When a 12 kV cable is to be worked on, three pairs of switch blades swing up to the left at 45° and must land on one earthed conductor, which then has to carry 25 kA for 1 s in dry gas. Seen from the front and measured from the blades' shaft and the front end plate, the pairs lie 90, 230 and 370 mm back, have a gap of 8 mm and reach 131 mm out; an earth bus offers its rear face 5 mm back, with an M10 bolt from the front at 53 mm left and 130 mm up, and the rear end plate, 480 mm back, has a slot of 30.4 x 8.4 mm centred 53 mm left and 168 mm up. With the blades upright, 30 mm wide and possibly live, 40 mm of gas must remain; 840 are needed a year.

A joint in this path would be one more place to overheat in a fault, so bar, leg and three fingers are one piece. It is cut from 8 mm copper plate by laser, bent and silver plated.

- **Section, 30 x 8 mm.** It carries 25,000 / 240 = 104 A/mm² for the second, and 156 A/mm² beside the bolt hole.
- **Fingers.** Their 8 mm thickness fills the gap between the blades. They span 74 to 104 mm left of the shaft, and so cover the blade ends, whose outer corners reach 103 mm.
- **Raised bar.** It runs 38 mm above the bolt. Its lower corner is then 23 mm beside and 33 mm above the upright blades, √(23² + 33²) = 40 mm away. At the bolt's own level it would be only 23 mm from them.
- **Ends.** The leg is tapped, so the bolt needs no nut; the far end rests in the rear plate's slot.

CAD program (CadQuery, mm):

```python
"""Earthing comb."""

import cadquery as cq

EARTH_T = 5
PHASE_PITCH = 140
BLADE_Y = [360 + k * PHASE_PITCH for k in range(3)]
CHEEK_Y = (270, 750)
CHEEK_T = 4
CONTACT_T = 8
BAR_BEND = 12
COMB_W, COMB_RISE, COMB_FINGER, COMB_REACH = 30, 38, (-51, -21), -52  # from its bolt
RISER_Y = CHEEK_Y[0] + EARTH_T


def fold(outside, inside, foot, tip, start, end):
    """An angle between two x, bent about X: its leg goes down to z = foot, its arm out to y = tip."""
    middle = (start + end) / 2
    return (
        cq.Workplane("YZ", origin=(start, 0, 0))
        .polyline([
            (outside[0], foot), outside, (tip, outside[1]),
            (tip, inside[1]), inside, (inside[0], foot),
        ])
        .close()
        .extrude(end - start)
        .edges(cq.selectors.NearestToPointSelector((middle, *inside)))
        .fillet(BAR_BEND)
        .edges(cq.selectors.NearestToPointSelector((middle, *outside)))
        .fillet(BAR_BEND + CONTACT_T)
    )


def make_earthing_comb():
    """A bar with a finger for each pair of blades; its leg is bolted onto the earth bus, its end lies in the rear end plate.

    x and z run from the bolt, which is 53 left of the blades' shaft and 130 above it; y = 270 is the rear face of the front end plate.
    """
    half, m, (left, right) = COMB_W / 2, CONTACT_T / 2, COMB_FINGER
    top, bottom = COMB_RISE + m, COMB_RISE - m
    comb = fold((RISER_Y, top), (RISER_Y + CONTACT_T, bottom), -15, CHEEK_Y[1] + 2 * CHEEK_T, -half, half)
    for y in BLADE_Y:
        arm = cq.Workplane(origin=(left, y - 20 - COMB_W, bottom)).box(
            -half - left, COMB_W, CONTACT_T, centered=False
        )
        finger = (
            fold((y + m, top), (y - m, bottom), COMB_REACH, y - 20, left, right)
            .edges("|Y")
            .edges("<Z")
            .fillet(8)
        )
        comb = comb.union(arm).union(finger)
    bolt_hole = cq.Workplane("XZ", origin=(0, RISER_Y, 0)).circle(10 / 2).extrude(-CONTACT_T)
    return comb.cut(bolt_hole)


result = make_earthing_comb()
```
